The rotor of a four-pole, 1.1 kW motor needs a short-circuited conductor through its steel stack, and something to stir the air round the coil ends. The stack is 84.5 mm long and 79.4 mm across, with 22 closed slots that twist by 16.4° from end to end. Each slot runs from 26 to 38.8 mm radius and widens from 1.8 to 5.2 mm. Beyond each end of the stack, 28 mm is free, between a shaft of up to 34 mm and coil ends of 42 mm inner radius. Torque peaks at 20 N m, the speed stays under 1,500 rpm in either direction, and 20,000 are needed a year.

Bars locked in twisted slots can't be pushed in, so I die-cast the whole conductor into the stack, which stands in the die as an insert. The alloy is A380. It fills thin sections well; pure aluminium would conduct more than twice as well and let the motor run about 100 rpm faster.

The 22 bars fill the slots. At each end a ring from 23 to 39.2 mm radius and 6.5 mm thick joins them, covering the slots' full depth while staying just inside the rotor's outside. Its 46 mm bore clears the shaft.

Eleven blades stand on each ring, 12 mm long, 3.5 thick and 11 high. They point straight outward, so they stir the air equally in both directions. Ring and blades together take 17.5 of the 28 mm free. The blades have 3° of draft, so they leave the die along the axis.

The part in FreeCAD (millimetres):

```python
"""Cage. Bars, skewed by one slot, and both end rings, cast into the stack. The stack starts at z = 0."""

import math

import FreeCAD as App
import Part
from FreeCAD import Vector

SHEET_T = 0.5
SHEETS = 169
STACK_L = SHEET_T * SHEETS
BARS, BAR_OUTER, BAR_INNER = 22, (38.8, 5.2), (26, 1.8)  # ends of a rotor slot between parallel teeth: radius, width
SKEW = 360 / BARS
END_RING, END_RING_T, CAGE_BLADES, CAGE_BLADE_H = (23, 39.2), 6.5, 11, 11


def mirrored(half):
    """The corners of an outline that is symmetric about the x axis."""
    return [(x, -y) for x, y in half] + half[::-1]


ROTOR_SLOT = mirrored([(BAR_INNER[0], BAR_INNER[1] / 2), (BAR_OUTER[0], BAR_OUTER[1] / 2)])


def rounded(corners, radii, z=0):
    """A closed wire at height z, with each corner rounded to its own radius."""
    points = [Vector(x, y, z) for x, y in corners]
    arcs = []
    for i, (corner, radius) in enumerate(zip(points, radii)):
        before = (points[i - 1] - corner).normalize()
        after = (points[(i + 1) % len(points)] - corner).normalize()
        middle = (before + after).normalize()
        half_angle = before.getAngle(after) / 2
        length = radius / math.tan(half_angle)
        arcs.append(
            (
                corner + before * length,
                corner + middle * (radius / math.sin(half_angle) - radius),
                corner + after * length,
            )
        )
    edges = []
    for i, arc in enumerate(arcs):
        edges.append(Part.Arc(*arc).toShape())
        edges.append(Part.LineSegment(arc[2], arcs[(i + 1) % len(arcs)][0]).toShape())
    return Part.Wire(edges)


def end_ring():
    """A short-circuit ring with its blades, standing on z = 0."""
    inner, outer = END_RING
    profile = [(inner, 0), (outer, 0), (outer, 3), (outer - 0.2, END_RING_T), (inner + 0.5, END_RING_T)]
    outline = Part.makePolygon([Vector(x, 0, z) for x, z in profile + profile[:1]])
    ring = Part.Face(outline).revolve(Vector(0, 0, 0), Vector(0, 0, 1), 360)
    top = max(ring.Faces, key=lambda face: face.CenterOfMass.z)
    ring = ring.makeFillet(1, top.Edges)

    inset = CAGE_BLADE_H * math.tan(math.radians(3))
    x, y = 12 / 2, 3.5 / 2
    foot = rounded(mirrored([(-x, y), (x, y)]), [1.2] * 4, END_RING_T)
    x, y = x - inset, y - inset
    tip = rounded(mirrored([(-x, y), (x, y)]), [1.2 - inset] * 4, END_RING_T + CAGE_BLADE_H)
    blade = Part.makeLoft([foot, tip], True, True).translated(Vector((inner + outer) / 2, 0, 0))
    blades = [
        blade.rotated(Vector(0, 0, 0), Vector(0, 0, 1), i * 360 / CAGE_BLADES) for i in range(CAGE_BLADES)
    ]
    return ring.multiFuse(blades)


def cage_bar():
    slot = rounded(ROTOR_SLOT, [0.7, 2, 2, 0.7])
    axis = Part.Wire([Part.makeLine(Vector(0, 0, 0), Vector(0, 0, STACK_L))])
    helix = Part.Wire(Part.makeHelix(STACK_L * 360 / SKEW, STACK_L, BAR_OUTER[0]))
    sweep = Part.BRepOffsetAPI.MakePipeShell(axis)
    sweep.setAuxiliarySpine(helix, True, 0)
    sweep.add(slot)
    sweep.build()
    sweep.makeSolid()
    return sweep.shape()


bar = cage_bar()
bars = [bar.rotated(Vector(0, 0, 0), Vector(0, 0, 1), i * 360 / BARS) for i in range(BARS)]

ring = end_ring()
result = ring.rotated(Vector(0, 0, 0), Vector(1, 0, 0), 180).multiFuse(
    bars + [ring.translated(Vector(0, 0, STACK_L))]
)
Part.show(result)
```
